When the user relaxes, this part must open the two handles of a pair of tin snips, 100,000 a year. The handles turn on a common pivot, the datum here, with a 10 mm sleeve round it and 5.9 mm of free width between the inner ears. They travel 40° from open to shut and can be squeezed 1.8° further. The opening torque should be at least 0.35 N·m when open and no more than 1.25 N·m when squeezed. Each handle is a channel 8 mm wide inside, whose floor lies about 21 mm off the centre line when shut. A blade's tang fills the channel up to 36.5 mm behind the pivot, between 6 and 18 mm off the centre line, so the way to the floor is round it.

A torsion coil on the sleeve, with a leg to each channel floor, uses the only free room. The width decides the wire. The coil has 2.6 turns, so three wires lie side by side in places: 1.7 mm square wire takes 5.1 mm, while round wire of equal strength would need 2.03 mm and take 6.1 mm.

The legs run inside the tangs, turn outward round their ends at 47° to the centre line, and end in long feet on the floors. Coil length plus a third of the legs is about 192 mm, so the rate is 139,000 N·mm² / 192 mm, or about 725 N·mm per radian. With 34° of preload that gives 0.43 N·m open and 0.96 N·m squeezed.

The mean diameter is 14 mm as drawn, with 2.6 turns, and 15.2 mm free, with 2.4. Wound up, the coil's bore stays above 11 mm and clears the sleeve. Stress peaks near 1,210 MPa before curvature, which is high, so its life must be tested. The wire is formed on an automatic coiler and phosphated.

CAD program (FreeCAD, mm):

```python
"""Spring, about the pivot, drawn as wound in the shut handles. It is not coiled to this shape: free, each leg stands 37 degrees further out (34 of preload and 40 of travel, shared by two legs), and the coil has 2.4 turns of 15.2 mm mean diameter."""

import FreeCAD as App
import Part
from FreeCAD import Vector
from math import cos, hypot, radians, sin, tan

PIVOT = (28, 0)
SHEET = 2
BACK, BACK_SLOPE = (53, 24.2), -1.2  # the outside of the channel's back
WIRE, WIRE_CORNER = 1.7, 0.2  # square wire, for the most torque in the room between the ears
COIL_R, COIL_PITCH, TURNS = 7, 1.85, 2.5
COIL_LEAN = 3.8  # the coil leans between the ears, so that its end turns lie flat on them
LEG_TOE, LEG_L, KNEE_ANGLE, KNEE_R = 16, 33.5, 47, 5  # the legs are drawn without the bend that their load gives them; shut, they bow outward and still pass the tangs by 0.7
SHIN_L, FOOT_ANGLE = 20, 6.5
COIL_ANGLE = round(360 * TURNS) + 2 * LEG_TOE
COIL_H = COIL_PITCH * COIL_ANGLE / 360


def polar(centre, length, angle):
    return centre[0] + length * cos(radians(angle)), centre[1] + length * sin(radians(angle))


def back_y(x):
    return BACK[1] + (x - BACK[0]) * tan(radians(BACK_SLOPE))


def spring_leg():
    """The far leg about the pivot: where it leaves the coil, its knee, its heel and its toe on the channel's floor."""
    root = polar((0, 0), COIL_R, 90 - LEG_TOE)
    knee = polar(root, LEG_L, -LEG_TOE)
    heel = polar(knee, SHIN_L, KNEE_ANGLE)
    rise = (back_y(PIVOT[0] + heel[0]) - heel[1]) * cos(radians(BACK_SLOPE)) - SHEET - WIRE / 2 - COIL_H / 2 * sin(radians(COIL_LEAN))
    return [root, knee, heel, polar(heel, rise / sin(radians(FOOT_ANGLE - BACK_SLOPE)), FOOT_ANGLE)]


def coil_point(t):
    """The point at the fraction t of the coil."""
    return Vector(*polar((0, 0), COIL_R, 90 - LEG_TOE + t * COIL_ANGLE), (t - 0.5) * COIL_H)


def rounded_edges(points, radius):
    """The edges of an open polyline with its corners rounded."""
    edges = []
    start = points[0]
    for before, corner, after in zip(points, points[1:], points[2:]):
        back = (before - corner).normalize()
        ahead = (after - corner).normalize()
        half = back.getAngle(ahead) / 2
        arc_start = corner + back * (radius / tan(half))
        arc_middle = corner + (back + ahead).normalize() * (radius / sin(half) - radius)
        arc_end = corner + ahead * (radius / tan(half))
        edges.append(Part.LineSegment(start, arc_start).toShape())
        edges.append(Part.Arc(arc_start, arc_middle, arc_end).toShape())
        start = arc_end
    edges.append(Part.LineSegment(start, points[-1]).toShape())
    return edges


def smooth_spline(points, first_way, last_way):
    """The cubic spline through points at even steps from 0 to 1, with the given derivatives at its ends."""
    n = len(points) - 1
    slopes = [first_way * (1 / n)]
    slopes += [(after - before) * 0.5 for before, after in zip(points, points[2:])]
    slopes.append(last_way * (1 / n))
    # settle the slopes until the curvature runs on through every point
    for _ in range(30):
        for i in range(1, n):
            slopes[i] = ((points[i + 1] - points[i - 1]) * 3 - slopes[i - 1] - slopes[i + 1]) * 0.25

    poles = [points[0], points[0] + slopes[0] * (1 / 3)]
    for i in range(1, n):
        poles.append(points[i] * 2 - points[i + 1] + (slopes[i] * 2 + slopes[i + 1]) * (1 / 3))
    poles += [points[n] - slopes[n] * (1 / 3), points[n]]

    spline = Part.BSplineCurve()
    spline.buildFromPolesMultsKnots(poles, [4] + [1] * (n - 1) + [4], [i / n for i in range(n + 1)], False, 3)
    return spline


# from one toe, round the coil, to the other toe
leg = spring_leg()
points_in = [Vector(x, y, -COIL_H / 2) for x, y in reversed(leg)]
points_out = [Vector(x, -y, COIL_H / 2) for x, y in leg]
leg_in = rounded_edges(points_in, KNEE_R)
leg_out = rounded_edges(points_out, KNEE_R)

coil_length = hypot(COIL_R * radians(COIL_ANGLE), COIL_H)
ways = [Vector(*polar((0, 0), coil_length, angle), 0) for angle in (180 - LEG_TOE, LEG_TOE)]
steps = [i / 40 for i in range(41)]
coil = smooth_spline([coil_point(t) for t in steps], *ways)

path = Part.Wire([*leg_in, coil.toShape(), *leg_out])

# the square inside the corner radii, grown by that radius
toe = points_in[0]
up = Vector(0, 0, WIRE / 2 - WIRE_CORNER)
side = (points_in[1] - toe).normalize().cross(up)
square = Part.makePolygon([toe - side - up, toe + side - up, toe + side + up, toe - side + up, toe - side - up])
section = square.makeOffset2D(WIRE_CORNER)

# the second spine, straight above the first, keeps the wire from twisting
sweep = Part.BRepOffsetAPI.MakePipeShell(path)
sweep.setAuxiliarySpine(path.translated(Vector(0, 0, WIRE)), True, 0)
sweep.add(section)
sweep.build()
sweep.makeSolid()

result = sweep.shape()
Part.show(result)
```
